A stone crusher of 3.3 t, with a 350 kg motor, stands outdoors on two welded I-beams, and this piece is the lower flange of one, bedded on concrete and held by M24 anchors. Measured from the beam's front end and inner edge, the upper flange is 2,700 x 140 mm and the 12 mm web stands 64 to 76 mm in; from 420 to 665 mm the inner side is closed into a pocket, reached only through a window in the web centred at 542 mm. Sand falls between the beams as far as a bulkhead at 1,170 mm, and cross members join the inner edge at 0 to 140, 1,965 to 2,105 and 2,560 to 2,700 mm; 120 flanges are needed a year.

I match the upper flange, 2,700 x 140 mm, in 12 mm S235, plasma or laser cut and welded to the web. Half the machine and motor is about 18 kN, which over this area presses on the concrete at only 0.05 MPa, so width isn't a problem.

The anchors decide the rest. I put the front one at 542 mm, straight below the window, since nothing else reaches into that pocket. The other two, at 1,350 and 2,450 mm, lie behind the bulkhead, away from the sand, and are reached from between the beams. All three sit 30 mm from the inner edge. A 44 mm washer then has 12 mm to the web and 8 mm to the edge. The holes are 26 mm, which gives an M24 anchor 1 mm all round.

CAD program (CadQuery, mm):

```python
"""Beam bottom. x runs from the beam's front end, y from the machine's centre line, so the inner edge lies at y = 460."""

import cadquery as cq

PLATE = 12
SKID_L = 2700
SKID_Y = 600
BEAM_W = 140
BEAM_IN = SKID_Y - BEAM_W
WINDOW_AT = (542, 222)
ANCHOR_X, ANCHOR_Y, ANCHOR_D = (WINDOW_AT[0], 1350, 2450), 490, 26  # for M24 anchor bolts; the front ones are reached through the windows

holes = [(x, ANCHOR_Y) for x in ANCHOR_X]

result = (
    cq.Workplane("XY")
    .moveTo(0, BEAM_IN)
    .lineTo(SKID_L, BEAM_IN)
    .lineTo(SKID_L, SKID_Y)
    .lineTo(0, SKID_Y)
    .close()
    .pushPoints(holes)
    .circle(ANCHOR_D / 2)
    .extrude(PLATE)
)
```
